Two steel side plates carry a breaker's switching mechanism. Three of these parts tie them together; one is also the pivot of a lever, and another its stop.

- Hold the plates' inner faces 26 mm apart. The plates are 1.5 mm thick, with holes of 3 mm.
- Fit the lever's eye of 5.1 mm, midway between the plates, and let it turn by 17°. Two guide plates beside it have the same eyes, and spacers on the pivot have bores of 5.2 mm.
- Bear about 430 N from the lever at mid-span, the most it gives, when a short circuit has blown the contacts open and the mechanism still holds.
- Never work loose; the mechanism is not taken apart in service.
- 60,000 a year.

Spacing, pivot and fastening can all be one piece: a shoulder rivet. It is cold headed from mild steel wire, which stays soft enough to be spun over, and zinc plated.

The shoulder is 5 mm thick and 26 mm long, so its two end faces set the distance between the plates. It leaves 0.1 mm of play in the lever's eye. With 430 N in the middle, the bending moment is 430 × 26 / 4 = 2,795 N mm, and the stress 2,795 / 12.3 = 227 MPa. Drawn mild steel wire yields at about 300 MPa, so the pivot stays straight.

The ends are stepped down to 3 mm and pass through the plates. Once both plates are on, the ends are spun into flat heads, 4.5 mm across and 0.8 mm high. The steps take the pressure, so spinning can't squeeze the plates together and jam the lever.

The part in CadQuery (millimetres):

```python
"""Frame rivet."""

import cadquery as cq

SIDES = (-1, 1)
STEEL = 1.5
SMALL_PIVOT_D = 3
FRAME_RIVET_D = 5
SPUN_HEAD = (4.5, 0.8)
FRAME_X = 13
FRAME_FACES = (FRAME_X, FRAME_X + STEEL)
shoulder = FRAME_RIVET_D
plates = FRAME_FACES

across, high = SPUN_HEAD
result = (
    cq.Workplane("XY")
    .cylinder(2 * plates[0], shoulder / 2)
    .cylinder(2 * plates[1], SMALL_PIVOT_D / 2)
    .pushPoints([(0, 0, s * (plates[1] + high / 2)) for s in SIDES])
    .cylinder(high, across / 2)
)
```
